I need the cover for the top of a transfer machine's column, on the user's side. x is from the centre plane, y rearward, z up from the floor.

Two lift plates, 6 mm thick and centred at x ±73, swing up through it by 45° about y 290, z 772. At the top their upper edges cross z 848 at y 325. Two guide links move in the same planes below them. No finger may get in beside them.

The front cover's edge runs through y 312, z 656 and y 270, z 724 to y 256, z 800, then up to z 846. The rear cover lies just under a line from y 312, z 656 to y 438, z 724. M4 pillars end at x ±108, y 326, z 790. Handles of 25 mm tube, in 30 mm grommets, leave both sides at y 394, z 763. A handset holster needs two M4 holes on the right, at y 314 and 338, z 738.

An emergency stop goes in the middle at y 415, z 803: 16 mm thread, 2.5 mm panel, 27 mm high. It must not stand above the cover's crown. 500 a year.

Slots, a button recess and ribs in one piece call for injection-moulded ABS, with a 2.5 mm wall that also suits the stop button. The sides draw in by 3° toward the top for release.

The slots are 8 mm wide, 1 mm clear of the plates on each side, and start at y 314, ahead of the raised plates. They run out through the rear wall, so the middle of the top is a tongue held only at its front, and the stop button sits on it. A rib beside each slot stiffens it. The ribs are 1.4 mm thick at their free edge and widen by 0.6° a side toward the top, for release, with 0.8 mm root radii. Over their 33 mm of height at the crown that brings them to 2.1 mm, 84% of the wall where about 60% is usual, so shallow sink marks will show on the top above them. They cost looks, not strength.

The button stands in a step open to the rear, with its top at z 830, below the crown at about 848. The slots are moulded across the top only. The rear wall leans just 2°, too steep for cavity and core to close on each other, so a router continues them there. The side holes are drilled afterwards.

The part in FreeCAD (millimetres):

```python
"""Head cover."""

import math

import FreeCAD as App
import Part
from FreeCAD import Vector


def step(point, length, angle):
    """The point that lies length away from point, at angle."""
    return (point[0] + length * math.cos(math.radians(angle)), point[1] + length * math.sin(math.radians(angle)))


def heading(a, b):
    return math.degrees(math.atan2(b[1] - a[1], b[0] - a[0]))


def tan(angle):
    return math.tan(math.radians(angle))


CLEAR = {3: 3.4, 4: 4.5, 5: 5.5, 6: 6.6, 8: 9, 10: 11}
SKIN_HALF = 110
SKIN_DRAFT = 3
SKIN_EDGE = 16
SKIN_TOP = 846
COVER_WALL, SEAM = 2.5, 1.5
SEAM_Y = 256
FRONT_BACK = ((199, 510), (312, 656))
FRONT_SEAM = ((270, 724), (SEAM_Y, 800))
HEAD_HALF, HEAD_REAR = 117.7, (438, 724)  # half width at its lowest tip; the foot of its rear wall
HEAD_TOP = [(434, 824, 34), (320, SKIN_TOP + 2, 200)]
HEAD_RIB, HEAD_RIB_X, HEAD_RIB_Z, HEAD_RIB_ROOT, HEAD_DRAFT = 1.4, 62, 812, 0.8, 0.6  # under the head's top
SLOT_W = 8
SLOT_HEAD_Y = 314
STOP_AT = (415, 803)
STOP_HOLE = 16.2
STOP_STEP, STOP_STEP_SLOPE, STOP_STEP_EDGE = (38, 390, 16), 25, 5  # its seat behind the head's crown: a front corner in plan, the walls' slope, the blends
HOLSTER_AT, HOLSTER_PITCH = (326, 738), 24  # on the head's right side, at +x, under the handle
HEAD_PILLAR = (12, (326, 790))
COLLAR_HOLE = 30
PLATE_X = 92
HANDLE_AT = (394, 763)
ARM_X = 70
ARM_T = 6


def rounded(corners, by=0):
    """A wire from counterclockwise corners (u, v, radius), grown by so much."""
    points = [Vector(u, v, 0) for u, v, radius in corners]
    ways = [(points[(i + 1) % len(points)] - p).normalize() for i, p in enumerate(points)]
    outs = [Vector(w.y, -w.x, 0) for w in ways]
    arcs, starts, ends = [], [], []
    for i, (u, v, radius) in enumerate(corners):
        out = outs[i - 1] + outs[i]
        start = end = points[i] + out * (by / (1 + outs[i - 1].dot(outs[i])))
        arc = None
        if radius:
            r = radius + by
            reach = r * math.tan(ways[i - 1].getAngle(ways[i]) / 2)
            start, end = start - ways[i - 1] * reach, end + ways[i] * reach
            middle = start - outs[i - 1] * r + out * (r / out.Length)
            arc = Part.Arc(start, middle, end).toShape()
        arcs.append(arc)
        starts.append(start)
        ends.append(end)
    edges = []
    for i, arc in enumerate(arcs):
        if arc:
            edges.append(arc)
        edges.append(Part.LineSegment(ends[i], starts[(i + 1) % len(starts)]).toShape())
    return Part.Wire(edges)


def both_sides(half):
    return half + [(-c[0], *c[1:]) for c in reversed(half)]


def flared(corners, z, height, slope, by=0):
    """A solid that stands on z and widens upward."""
    low = rounded(corners, by).translated(Vector(0, 0, z))
    high = rounded(corners, by + height * tan(slope)).translated(Vector(0, 0, z + height))
    return Part.makeLoft([low, high], True, True)


def slab(wire):
    """An outline of the side view, right through the column."""
    face = Part.Face(wire.rotated(Vector(0, 0, 0), Vector(1, 1, 1), 120))
    return face.translated(Vector(-1.5 * SKIN_HALF, 0, 0)).extrude(Vector(3 * SKIN_HALF, 0, 0))


def bore(at, along, d, depth):
    """A drill's way, from at."""
    return Part.makeCylinder(d / 2, depth, Vector(*at), Vector(*along))


def meeting_edges(shape, a, b):
    """The edges of shape along which the surfaces of a and b meet."""
    skins = [Part.makeCompound(s.Faces) for s in (a, b)]
    found = []
    for e in shape.Edges:
        middle = Part.Vertex(e.valueAt((e.FirstParameter + e.LastParameter) / 2))
        if all(skin.distToShape(middle)[0] < 0.001 for skin in skins):
            found.append(e)
    return found


HOLSTER_SCREWS = [(HOLSTER_AT[0] + way * HOLSTER_PITCH / 2, HOLSTER_AT[1]) for way in (-1, 1)]


def head_half(z):
    return HEAD_HALF - (z - FRONT_BACK[-1][1]) * tan(SKIN_DRAFT)


def stop_step(inset):
    """The room round the stop button, open to the top and the rear."""
    floor = STOP_AT[1] - inset
    corners = both_sides([STOP_STEP, (STOP_STEP[0], HEAD_REAR[0] + 40, STOP_STEP[2])])
    room = flared(corners, floor, SKIN_TOP - STOP_AT[1] + 10, STOP_STEP_SLOPE, inset * tan(45 - STOP_STEP_SLOPE / 2))
    return room.makeFillet(STOP_STEP_EDGE + inset, [e for e in room.Edges if e.CenterOfMass.z < floor + 0.001])


def head_body(inset=0):
    low, high = 620, 880
    rear = step(HEAD_REAR, -(HEAD_REAR[1] - low) / math.sin(math.radians(heading(HEAD_REAR, HEAD_TOP[0]))), heading(HEAD_REAR, HEAD_TOP[0]))
    body = slab(rounded([(200, low, 0), (*rear, 0), *HEAD_TOP, (200, SKIN_TOP, 0)], -inset))
    front = [Vector(x, 0, z) for x, z in both_sides([(head_half(low - 10) - inset, low - 10), (head_half(high) - inset, high)])]
    body = body.common(Part.Face(Part.makePolygon(front + front[:1])).extrude(Vector(0, 500, 0)))
    centres = [(e, e.CenterOfMass) for e in body.Edges]
    body = body.makeFillet(SKIN_EDGE - inset, [e for e, c in centres if abs(c.x) > 1 and c.y > 210 and c.z > low + 10])
    room = stop_step(inset)
    stepped = body.cut(room)
    return stepped.makeFillet(STOP_STEP_EDGE - inset, meeting_edges(stepped, body, room))


HEAD_HOLES = [(HANDLE_AT, COLLAR_HOLE), (HEAD_PILLAR[1], CLEAR[4])]
SLOT_X = ARM_X + ARM_T / 2


def arm_slots(start, end=500):
    """The ways of the lift arm and the guide links, from y = start to the rear."""
    ways = []
    r, z = SLOT_W / 2, SKIN_TOP + 10
    for x in (-SLOT_X, SLOT_X):
        left, right = Vector(x - r, start + r, z), Vector(x + r, start + r, z)
        arc = Part.Arc(left, Vector(x, start, z), right).toShape()
        sides = Part.makePolygon([right, Vector(x + r, end, z), Vector(x - r, end, z), left])
        ways.append(Part.Face(Part.Wire([arc] + sides.Edges)).extrude(Vector(0, 0, -220)))
    return ways


def head_moulding():
    ribs = []
    for x in (-HEAD_RIB_X, HEAD_RIB_X):
        left, right, y = x - HEAD_RIB / 2, x + HEAD_RIB / 2, SEAM_Y + 12
        ribs.append(flared([(left, y, 0), (right, y, 0), (right, y + 200, 0), (left, y + 200, 0)], HEAD_RIB_Z, 40, HEAD_DRAFT))
    ribs = Part.makeCompound(ribs).common(head_body(COVER_WALL / 2))

    hollow = head_body().cut(head_body(COVER_WALL))
    cover = hollow.fuse(ribs.Solids)
    cover = cover.makeFillet(HEAD_RIB_ROOT, meeting_edges(cover, hollow, ribs))

    x = -1.5 * SKIN_HALF
    seam = [Vector(x, y + SEAM, z) for y, z in (FRONT_BACK[-1], *FRONT_SEAM)]
    far = step((FRONT_BACK[-1][0] + SEAM, FRONT_BACK[-1][1]), 200, heading(FRONT_BACK[-1], HEAD_REAR))
    rest = Part.makePolygon([seam[2], Vector(x, SEAM_Y + SEAM, 900), Vector(x, far[0], 900), Vector(x, *far), seam[0]])
    region = Part.Face(Part.Wire([Part.Arc(*seam).toShape()] + rest.Edges))
    return cover.common(region.extrude(Vector(3 * SKIN_HALF, 0, 0)))


cover = head_moulding()
for way in arm_slots(SLOT_HEAD_Y):
    cover = cover.cut(way)
for p, d in HEAD_HOLES:
    cover = cover.cut(bore((-2 * SKIN_HALF, *p), (1, 0, 0), d, 4 * SKIN_HALF))
for p in HOLSTER_SCREWS:
    cover = cover.cut(bore((PLATE_X, *p), (1, 0, 0), CLEAR[4], 40))
cover = cover.cut(bore((0, *STOP_AT), (0, 0, -1), STOP_HOLE, COVER_WALL))

result = cover
Part.show(result)
```
